- Closes the rear of a servo motor over its encoder and keeps dust out (IP5X).
- Datum: the housing's rear face, z = 0, centred on the motor's axis.
- The face's outline, for the +y half, has its corners at (44.0, 26.3), (32.4, 26.3), (25.9, 33.8), (18.5, 33.8), (18.5, 44.0), (-18.5, 44.0), (-18.5, 33.8) and (-44.7, 33.8). The other half mirrors it. Inside, the housing is open: 5 mm to either side of the x and y axes its rim begins 40.3 mm out, and 37.5 mm on the -x side.
- Four M3 x 10 screws at 39.4 mm radius, on the x and y axes.
- Between them lies a 1 mm nitrile gasket of the same outline, to be squeezed to 0.8 mm. It can be punched to suit.
- The encoder, 50 mm across, stands 4.6 mm out of the face and needs 2 mm of air.
- 3,000 a year, with no machining wanted.

Only the encoder needs height, so the cover is a 3.2 mm plate with a shallow crown in the middle. The crown is 64 mm across with 2.5 mm walls. Its ceiling leaves 3.4 mm over the encoder.

Die casting in A380 gives all of this in one shot. The plate's edge has 3° of draft and the crown 10°, and the screw holes are cored with a taper, so nothing is drilled.

Four screws could crush a soft gasket unevenly. Beside each I put two pips, 0.8 mm high, which pass through holes in the gasket and stop on the housing. The rubber ends at 0.8 mm there, a squeeze of 20%, as long as the pips hold. Their ends are 2.3 mm across and most overhang the rim's inner edge a little, so a pair stands on about 7 mm². An M3's usual 1.2 N m pulls about 2,000 N, which makes 290 MPa even if the rubber took none of it. That is past A380's yield of about 160 MPa but short of its strength of about 320 MPa, which it reaches at some 3% strain, so the pips settle by less than 0.03 mm. More would crush them, so these screws must be tightened to 1.2 N m and no further. Much less won't do either: the rubber bears on about 1,300 mm² and, at 60 Shore A, takes 3 MPa or more to squeeze by 20%, which is about 1,000 N a screw.

The outline follows the housing's face to within 0.1 mm, except at the two corners on the -x side, where the cover is rounder and stands back about 0.4 mm.

CAD program (CadQuery, mm):

```python
"""Encoder cover. z = 0 is the plate's underside, 0.8 mm outside the housing's rear face; z points away from the motor."""

import math
import cadquery as cq

DRAFT_SHORT = 3
CLEAR = {3: 3.4, 4: 4.5, 6: 6.6}
FRAME = 89.4
MOTOR_L = 213.5
HALF = FRAME / 2
HOUSING_END = 171
CHANNEL_AT = 28.3
FACE_HALF = 24.5
REAR_L = 32
REAR_TOP_HALF = 19.2
PLATFORM_HALF = 34.5
COVER_SCREW_R = 39.4
GASKET_GAP = 0.8
PIP_AT = (41, 5)
PIP_D = 2.6
COVER_T, CROWN_D, CROWN_WALL, CROWN_EDGE, CROWN_DRAFT = 3.2, 64, 2.5, 4, 10
COVER_AT = HOUSING_END + REAR_L + GASKET_GAP


def polar(radius, angle):
    return radius * math.cos(math.radians(angle)), radius * math.sin(math.radians(angle))


def turn(point, angle):
    c, s = polar(1, angle)
    return point[0] * c - point[1] * s, point[0] * s + point[1] * c


def lean(height, angle):
    return height * math.tan(math.radians(angle))


def both_sides(corners):
    """Completes an outline of which the +y half is given."""
    return corners + [(x, -y, r) for x, y, r in reversed(corners) if y]


def outline(corners):
    sketch = cq.Sketch().polygon([c[:2] for c in corners + corners[:1]])
    for x, y, radius in corners:
        if radius:
            sketch = sketch.vertices(cq.selectors.NearestToPointSelector((x, y, 0))).fillet(radius).reset()
    return sketch


COVER_SCREWS = [polar(COVER_SCREW_R, a) for a in (0, 90, 180, 270)]
COVER_PIPS = [turn((PIP_AT[0], side * PIP_AT[1]), a) for a in (0, 90, 180, 270) for side in (-1, 1)]


def rear_outline(inset=0.0, platform=HALF):
    """The outline of the cover and its gasket."""
    top, step, side, face = HALF - inset, REAR_TOP_HALF - inset, PLATFORM_HALF - inset, FACE_HALF + 2.5 - inset
    return both_sides([(top, face, 2.5), (CHANNEL_AT + 4.5 - inset, face, 3), (CHANNEL_AT - 2 - inset, side, 3), (step, side, 3.5), (step, top, 2.5),
                       (-step, top, 2.5), (-step, side, 3.5), (-platform, side, 2.5)])


COVER_OUTLINE = rear_outline(0.6)
CROWN_H = MOTOR_L - COVER_AT

plate = (
    cq.Workplane("XY")
    .placeSketch(outline(COVER_OUTLINE))
    .extrude(COVER_T, taper=DRAFT_SHORT)
    .faces(">Z").edges().fillet(1)
)
crown = (
    cq.Workplane("XY", origin=(0, 0, COVER_T))
    .circle(CROWN_D / 2)
    .extrude(CROWN_H - COVER_T, taper=CROWN_DRAFT)
    .faces(">Z").edges().fillet(CROWN_EDGE)
)
cavity = (
    cq.Workplane("XY")
    .circle(CROWN_D / 2 - CROWN_WALL + lean(COVER_T, CROWN_DRAFT))
    .extrude(CROWN_H - CROWN_WALL, taper=CROWN_DRAFT)
    .faces(">Z").edges().fillet(CROWN_EDGE - CROWN_WALL)
)
screw_holes = (
    cq.Workplane("XY")
    .pushPoints(COVER_SCREWS)
    .circle(CLEAR[3] / 2)
    .extrude(COVER_T, taper=-DRAFT_SHORT)
)
pips = (
    cq.Workplane("XY", origin=(0, 0, -GASKET_GAP))
    .pushPoints(COVER_PIPS)
    .circle(PIP_D / 2 - lean(GASKET_GAP, CROWN_DRAFT))
    .extrude(GASKET_GAP, taper=-CROWN_DRAFT)
)

result = (
    plate.union(crown)
    .edges("%CIRCLE").filter(lambda e: abs(e.radius() - CROWN_D / 2) < 0.01).fillet(1)
    .cut(cavity)
    .cut(screw_holes)
    .union(pips)
)
```
